Please design a stiffening rib for the outside of an oil tank's left wall, in its lowest bay. Heights are from the concrete pad. The wall is 18 mm steel plate, welded to a floor whose top is at 75. A box stiffener runs along the wall with its underside at 965 and stands 270 out; the rib hands its load to that. Leave the first 50 mm above the floor free, so that the floor weld can be inspected.

Cooler valves leave a gap of about 390 mm along the wall, and cooler panels begin 329 mm out. Under full vacuum the wall sees 0.1 N/mm²; count on the rib taking a strip 300 mm wide. It lives outdoors. We need 60 a year.

The strip spans 890 mm from floor to stiffener, so the rib and wall together see 0.1 x 300 x 890² / 8, about 3 kN m. A flat plate on edge is enough. At 30 mm thick and 85 mm deep, with 300 mm of the wall helping, it bears about 37 MPa at its outer edge, which mild steel carries easily.

It is cut from plate in one outline, with no folds, and painted after welding. It is 815 mm long, from 150 above the pad up to the stiffener, where its full depth butts against the underside. That leaves 75 mm free above the floor.

The lower end tapers from 85 mm to a 20 mm toe over 90 mm. A square end would make the wall's stiffness jump at one line, right at the end of the weld. At 85 mm out it stays far inside the cooler panels.

The model, in CadQuery:

```python
"""Upright rib. x runs outward from the wall's outer face; z = 0 is the rib's lower end, 150 above the pad."""

import cadquery as cq

STIFF_ZS = (1155, 2025, 2895)
STIFF_H = 380
UPRIGHT_RIB = dict(z=150, out=85, t=30, toe=20, snipe=90)  # on the left wall, up to the lowest stiffener

r, top = UPRIGHT_RIB, STIFF_ZS[0] - STIFF_H / 2 - UPRIGHT_RIB["z"]

result = (
    cq.Workplane("XZ")
    .polyline([(0, 0), (r["toe"], 0), (r["out"], r["snipe"]), (r["out"], top), (0, top)])
    .close()
    .extrude(-r["t"])
)
```
